A 2 mm hardened pin, m6 and 15 mm long, carries two gears in a servo and must stand firmly in a moulded deck of glass-filled nylon. This part anchors its lower end. Depths are from the deck's upper face.

- The pin is driven in from above and must not turn or work loose. Its upper end is steadied separately, 11.4 mm above the deck.
- The motor's face lies 2.7 mm below the deck's upper face, under part of this place.
- The lowest gear, 3.2 mm across at its end, turns on this part's upper face and must not touch the deck.
- Side load at the pin's foot: about 100 N at stall.
- 20,000 a year.

Driven straight into the nylon, the pin would press on it with about 100 / (2 x 1.9) = 26 MPa. A sleeve of 3.5 mm brings that down to 15 MPa, so I turn one from brass C360 bar.

It is 2 mm long. With 0.1 mm standing proud for the gear to run on, it reaches 1.9 mm down and leaves 0.8 mm of plastic over the motor. The bore is reamed to 2.00 mm, +0 / -0.01 (K7). An m6 pin measures 2.002 to 2.008 mm, so it is gripped by 0.002 to 0.018 mm. The common H7 reamer will not do: its hole may come out at 2.010 mm and leave the pin loose.

The outside is knurled to bite into a hole 0.04 mm smaller. Both ends have a 15 degree nose outside and a lead-in at the bore, so the bush can go in either way up.

The model, in CadQuery:

```python
"""Deck bush. Its lower end lies on z = 0; the deck's upper face is at z = 1.9."""

from math import radians, tan
import cadquery as cq

LEAD_IN, BORE_LEAD_ANGLE, BUSH_LEAD_ANGLE = 0.3, 30, 15

d, bore, length = 3.5, 2, 2  # the centre pin is driven into it


def spun(points):
    """A round piece, from the (radius, z) points of its half section."""
    return cq.Workplane("XZ").polyline(points).close().revolve(360, (0, 0, 0), (0, 1, 0))


def mouth_d(bore):
    return bore + 2 * LEAD_IN * tan(radians(BORE_LEAD_ANGLE))


def running_bore(d, length):
    """A through hole with a lead-in at each end."""
    r, mouth = d / 2, mouth_d(d) / 2
    return spun([(0, 0), (mouth, 0), (r, LEAD_IN), (r, length - LEAD_IN), (mouth, length), (0, length)])


def nose_d(d):
    return d - 2 * LEAD_IN * tan(radians(BUSH_LEAD_ANGLE))


r, nose = d / 2, nose_d(d) / 2
sleeve = spun([(0, 0), (nose, 0), (r, LEAD_IN), (r, length - LEAD_IN), (nose, length), (0, length)])

result = sleeve.cut(running_bore(bore, length))
```
